The forearm of a toy robot ends in a fixed jaw and a hinged thumb. This is the outer of its two halves, which meet on a flat seam.

Datum: elbow axis in the seam plane, elbow bent; wrist axis at (21.2, 19.3) mm.

- Upper arm: a ring 10 mm thick and 15.4 mm across, bore 7.48 mm, holding a 7 × 1.5 O-ring. The stop face of its lug, out to 10.3 mm, lies 1 degree below x and turns 60 degrees upward.
- Thumb: knuckle 8 mm thick and 16.8 mm across, bore 8.5 mm, on a 6 × 1.5 O-ring. It turns 35 degrees.
- Inner half: a socket at the elbow, only from 5.15 to 7.8 mm past the seam, its draft of 0.55 degrees a side counted from 7.29 mm across at the seam; a 3.9 mm socket at (38.7, 6.1); and a 2.6 × 8 screw at the wrist, reaching 5.1 mm past the seam.
- The claw holds 20 g and must take 70 N from any side.

Pulled sideways, the 70 N tries to spread the fork round the elbow. So this half carries the elbow's pin, 7.24 mm across, which crosses the joint and is cemented into the other half's socket. The pin ties the fork shut. It is cored, to keep its walls even.

At the wrist a short spigot carries the thumb's O-ring, with a shoulder beside it for the knuckle. A pilot hole up its middle takes the screw, so one feature is both pivot and fastening. A hollow dowel in the jaw lines up the claw.

Slots leave 0.15 mm beside ring and knuckle. A block inside, tied to the wall by a gusset, meets the upper arm's lug at full opening.

The half is ABS, 1.8 mm thick, and pulls straight off the seam. ABS also cements well. The fork is estimated at 37 MPa under the 70 N, close to the material's limit, and needs testing, together with the pin's cemented joint, which is only 2.45 mm long.

The part in CadQuery (millimetres):

```python
"""Right forearm outer."""

import math
import cadquery as cq

LIMB_WALL = 1.8
RIB = 1.2
SHELL_DRAFT, DRAFT, PIN_DRAFT = 1.5, 0.7, 0.55
PLAY = 0.15  # on the radius of a journal
LEAD_IN = 0.5
FAR = 45  # above every shell
WRIST = (21.2, 19.3)  # from the elbow's axis
ELBOW_RANGE = 60
SHELL_SCREW = (2.6, 8, 4.9, 2.1, 2.05)
DOWEL_D, DOWEL_WALL, DOWEL_L = 3.8, 0.9, 2.5  # hollow
FOREARM, FOREARM_ANGLE = ((-2, -10.5, 7.2, 6.8, 2.5), (10, -11.8, 9, 8, 2.5), (22, -13.6, 10.9, 8.8, 2.6), (37, -14, 10.9, 8.6, 2.6)), 21
ELBOW_R, ELBOW_OUT, ELBOW_IN, ELBOW_CAP_R, ELBOW_CAP_H, ELBOW_MITRE, ELBOW_BACK = 7.9, 8.2, 9.6, 5.2, 1.4, 76, 180
TONGUE_HALF = 5
ELBOW_PIN_R = 3.62
PIVOT_R = 3.12
RING_SQUEEZED = 1.15
ELBOW_LUG = (-30, -18, -1)
ELBOW_LUG_R = 10.3
ELBOW_LUG_GAP, ELBOW_GUSSET_L = 0.3, 7
WRIST_R, WRIST_OUT, WRIST_IN, KNUCKLE_HALF = 8.6, 12.5, 11.5, 4
ELBOW_SLOT_END, WRIST_STOP = 320, (240, 300)
CLAW_HALF = 10
JAW = ((-2, -3), (4.6, -15.4, 5), (14.5, -20.2, 14), (27.5, -16, 15), (33.4, 1.9, 2), (25, 14.9, 1.1), (19.5, 8.5, 1.1), (24.2, 1.5, 8), (18, -8, 7.5), (9, -6.6, 7), (4, 0))
JAW_DOWEL = (17.5, -13.2)
RING_SEAT_R = PIVOT_R + RING_SQUEEZED
ABOVE = cq.Workplane("XY").box(400, 400, 100, centered=(True, True, False))


def tan(degrees):
    return math.tan(math.radians(degrees))


def polar(r, degrees, about=(0, 0)):
    return about[0] + r * math.cos(math.radians(degrees)), about[1] + r * math.sin(math.radians(degrees))


def turns(points):
    """Each corner (x, y, radius) of an outline, with the ways to its neighbours."""
    spots = [cq.Vector(p[0], p[1], 0) for p in points]
    for k, p in enumerate(points):
        yield spots[k], (spots[k - 1] - spots[k]).normalized(), (spots[(k + 1) % len(spots)] - spots[k]).normalized(), p[2] if len(p) > 2 else 0


def inset(points, by):
    """The outline drawn in all round."""
    hand = math.copysign(1, sum(a[0] * b[1] - a[1] * b[0] for a, b in zip(points, (*points[1:], points[0]))))
    out = []
    for spot, back, on, r in turns(points):
        a, b = cq.Vector(back.y, -back.x, 0) * hand, cq.Vector(-on.y, on.x, 0) * hand
        moved = spot + (a + b) * (by / (1 + a.dot(b)))
        out.append((moved.x, moved.y, r and max(r - by * math.copysign(1, on.cross(back).z * hand), 0.2)))
    return out


def outline(points, z=0):
    """A closed wire through corners (x, y) or (x, y, radius)."""
    ends, edges = [], []
    for spot, back, on, r in turns(points):
        spot, half = spot + cq.Vector(0, 0, z), back.getAngle(on) / 2
        a, b = (spot + way * (r / math.tan(half)) for way in (back, on))
        ends.append((a, b, r and cq.Edge.makeThreePointArc(a, spot + (back + on).normalized() * (r / math.sin(half) - r), b)))
    for (_, b, arc), (a, _, _) in zip(ends, (*ends[1:], ends[0])):
        edges += [arc, cq.Edge.makeLine(b, a)] if arc else [cq.Edge.makeLine(b, a)]
    return cq.Wire.assembleEdges(edges)


def prism(points, z0, z1, draft=DRAFT):
    """The outline at z0, narrowing by its draft toward z1 (widening, if that is negative)."""
    return cq.Workplane(obj=cq.Solid.makeLoft([outline(points, z0), outline(inset(points, abs(z1 - z0) * tan(draft)), z1)], True))


def turned(profile):
    """A body of revolution about Z from corners (radius, z)."""
    return cq.Workplane("XZ").polyline(profile).close().revolve(360, (0, 0, 0), (0, 1, 0))


def peg(at, d, z0, z1, draft=DRAFT):
    """A round peg, d across at z0."""
    return turned([(0, z0), (d / 2, z0), (d / 2 - abs(z1 - z0) * tan(draft), z1), (0, z1)]).translate((*at, 0))


def drum(r, h, edge, wall=0, foot=0):
    """A barrel that stands on the parting plane, with a round edge."""
    top = r - wall - h * tan(SHELL_DRAFT)
    barrel = turned([(0, -foot), (r - wall, -foot), (top, h - wall), (0, h - wall)])
    return barrel.faces(">Z").edges("%CIRCLE").fillet(max(edge - wall, 0.4))


def sector(r, start, end):
    """A fan about the origin that reaches past the radius r."""
    return (0, 0), *(polar(1.5 * r, start + (end - start) * k / 4) for k in range(5))


def even(rows, count=18):
    """Rows at even steps, on curves that pass through the given ones and never overshoot them."""
    steps = [math.hypot(b[0] - a[0], max(abs(v - u) for u, v in zip(a[1:4], b[1:4]))) for a, b in zip(rows, rows[1:])]
    rates = [[(v - u) / h for u, v in zip(a, b)] for a, b, h in zip(rows, rows[1:], steps)]
    slopes = [rates[0], *([2 * p * q / (p + q) if p * q > 0 else 0 for p, q in zip(a, b)] for a, b in zip(rates, rates[1:])), rates[-1]]
    out, count = [], min(count, 2 * len(rows) - 1)
    for i in range(count):
        s, k = i * sum(steps) / (count - 1), 0
        while k < len(steps) - 1 and s > steps[k]:
            s, k = s - steps[k], k + 1
        t, h = s / steps[k], steps[k]
        out.append([(1 + 2 * t) * (1 - t) ** 2 * a + t * (1 - t) ** 2 * h * p + t * t * (3 - 2 * t) * b + t * t * (t - 1) * h * q
                    for a, b, p, q in zip(rows[k], rows[k + 1], slopes[k], slopes[k + 1])])
    return out


def laid(rows, wall):
    """Even rows of the surface that lies one wall inside, each with the slope that gives its draft."""
    rows, out = even(rows), []
    for k, (y, x0, x1, depth, n) in enumerate(rows):
        a, b = rows[max(k - 1, 0)], rows[min(k + 1, len(rows) - 1)]
        tilts = [math.atan2(grows, b[0] - a[0]) for grows in (a[1] - b[1], b[2] - a[2], b[3] - a[3])]
        shift = wall * math.sin(sum(tilts) / 3)
        left, right, top = ((wall - shift * math.sin(t)) / math.cos(t) for t in tilts)
        out.append((y + shift, x0 + left, x1 - right, depth - top, n, tan(SHELL_DRAFT) * min(1 / math.cos(max(map(abs, tilts[:2]))), 4)))
    return out


def arch(y, x0, x1, depth, n, slope, foot):
    """A section at y, from x0 over to x1. n: 2 is an ellipse, 3 full, 5 nearly square."""
    middle, half, high = (x0 + x1) / 2, (x1 - x0) / 2 + slope * foot, depth + foot
    lean, angles = slope * high, [k * math.pi / 400 for k in range(401)]
    rise = [math.sin(t) ** (2 / n) if 0 < k < 400 else 0 for k, t in enumerate(angles)]
    fine = [(middle + (half - lean * r) * math.copysign(abs(math.cos(t)) ** (2 / n), math.cos(t)), y, high * r - foot) for t, r in zip(angles, rise)]
    run = [0]
    for a, b in zip(fine, fine[1:]):
        run.append(run[-1] + math.dist(a, b))
    points, i = [fine[0]], 0
    for k in range(1, 14):
        s = run[-1] * k / 14
        while run[i + 1] <= s:
            i += 1
        points.append([a + (b - a) * (s - run[i]) / (run[i + 1] - run[i]) for a, b in zip(fine[i], fine[i + 1])])
    points = [cq.Vector(*p) for p in (*points, fine[-1])]
    ways = [cq.Vector(-lean, 0, way * high).normalized() * (run[-1] / 14) for way in (1, -1)]
    return cq.Wire.assembleEdges([cq.Edge.makeSpline(points, tangents=ways, parameters=list(range(15)), scale=False), cq.Edge.makeLine(points[-1], points[0])])


def hull(rows, wall=0, foot=0):
    """A sculpted half body along Y through rows (y, x0, x1, depth, fullness). With wall: what lies so far inside; foot: how far it passes the parting plane."""
    return cq.Workplane(obj=cq.Solid.makeLoft([arch(*row, foot) for row in laid(rows, wall)]))


def dowel(at, d=DOWEL_D):
    """A tube that is cored to the wall and locates two halves: it passes the seam and enters the inner half's. It has a lead-in."""
    grows = FAR * tan(DRAFT)
    r, less = d / 2, DOWEL_L * tan(DRAFT)
    return turned([(r - DOWEL_WALL, -DOWEL_L), (r - 0.35, -DOWEL_L), (r - less, LEAD_IN - DOWEL_L), (r, 0), (r + 0.1, 0), (r + 0.1 + grows, FAR), (r - DOWEL_WALL - less - grows, FAR)]).translate((*at, 0))


def jaw(wall=0, foot=0):
    form = prism(inset(JAW, wall), -foot, CLAW_HALF - wall, 1).translate((*WRIST, 0))
    if not wall:
        form = form.faces(">Z").edges().fillet(0.8)
    return form


def forearm_tube(wall=0, foot=0):
    """The cone from the elbow's mitre to the wrist boss and the fixed jaw."""
    wx, wy = WRIST
    limit = ((0, 0), (0, -20), (wx + 20, -20), (wx + 20, wy - 13), (wx + 9, wy - 11), (wx, wy), (wx - 4, wy + 14), polar(30, ELBOW_MITRE - 0.3))
    return (
        hull(FOREARM, wall, foot)
        .rotate((0, 0, 0), (0, 0, 1), FOREARM_ANGLE - 90)
        .intersect(prism(inset(limit, wall), -foot - 0.5, FAR / 3, 1))
    )


def forearm_barrels(wall=0, foot=0):
    return drum(ELBOW_R, ELBOW_OUT, 1.6, wall, foot), drum(WRIST_R, WRIST_OUT, 1.8, wall, foot).translate((*WRIST, 0))


def forearm_slots():
    """The rooms in which the elbow's eye with its lug, and the thumb's knuckle, turn; what stays of the wrist barrel's wall is the thumb's stop."""
    slots = [((0, 0), ELBOW_R + 2.2, TONGUE_HALF + PLAY, ELBOW_BACK, ELBOW_SLOT_END),
             (WRIST, WRIST_R + 0.2, KNUCKLE_HALF + PLAY, WRIST_STOP[1], WRIST_STOP[0] + 360)]
    return [peg((0, 0), 2 * (ELBOW_R + 0.15), -1, TONGUE_HALF + PLAY, PIN_DRAFT),
            *(peg((0, 0), 2 * r, -1, h, PIN_DRAFT).intersect(prism(sector(r, start, end), -1, FAR / 3, PIN_DRAFT)).translate((*at, 0))
              for at, r, h, start, end in slots)]


def forearm():
    tube, land = dowel((WRIST[0] + JAW_DOWEL[0], WRIST[1] + JAW_DOWEL[1])), 2 * (RING_SEAT_R - PLAY)
    pin_end = -(ELBOW_IN - LIMB_WALL - 0.2)

    room = (
        forearm_tube(LIMB_WALL, 1)
        .union(jaw(LIMB_WALL, 1))
        .cut(peg((0, 0), 2 * ELBOW_R - 0.7, -2, FAR, -PIN_DRAFT))
        .cut(peg(WRIST, 2 * WRIST_R - 0.7, -2, FAR, -PIN_DRAFT))
        .cut(tube)
    )
    # The block behind the mitre stops the elbow's lug, and a gusset beside the lug's path ties it to the wall
    stop, clear = ELBOW_LUG[2] + ELBOW_RANGE + 0.25, ELBOW_LUG_R + ELBOW_LUG_GAP
    block = (0, 0), (clear, 0), (clear, -ELBOW_GUSSET_L), (clear + RIB, -ELBOW_GUSSET_L), (clear + RIB, 0), polar(ELBOW_LUG_R + 5, ELBOW_MITRE - stop)
    room = room.cut(prism(block, -1.1, FAR / 3, -PIN_DRAFT).rotate((0, 0, 0), (0, 0, 1), stop))
    for barrel in forearm_barrels(LIMB_WALL, 1):
        room = room.union(barrel)

    half = forearm_tube().union(jaw())
    for barrel in forearm_barrels():
        half = half.union(barrel)
    half = half.union(drum(ELBOW_CAP_R + 0.3, ELBOW_OUT + ELBOW_CAP_H, 0.8)).cut(room)
    for slot in forearm_slots():
        half = half.cut(slot)

    # Pivots of elbow and thumb. The elbow's pin is cemented into the inner half's socket, and so ties the fork shut
    r, top = ELBOW_PIN_R, ELBOW_OUT - 1
    elbow_pin = turned([(0, pin_end), (r - LEAD_IN, pin_end), (r + pin_end * tan(PIN_DRAFT), pin_end + 0.7), (r + 0.055, TONGUE_HALF + PLAY), (r + 1.2, TONGUE_HALF + PLAY), (r + 1.25, top), (0, top)])
    thumb_pivot = turned([(0, -1.1), (PIVOT_R - 0.4, -1.1), (PIVOT_R, -0.6), (PIVOT_R, 2), (0, 2)]).translate((*WRIST, 0))
    return (
        half.union(peg(WRIST, land, 1.1, WRIST_IN - 0.4, -PIN_DRAFT))
        .union(tube.cut(ABOVE))
        .union(elbow_pin)
        .cut(peg((0, 0), 2 * (r - 1.7), pin_end, ELBOW_OUT + ELBOW_CAP_H - LIMB_WALL, PIN_DRAFT))
        .union(thumb_pivot)
        .cut(peg(WRIST, SHELL_SCREW[4] + 0.06, -2, WRIST_OUT - LIMB_WALL, PIN_DRAFT))
    )


result = forearm()
```
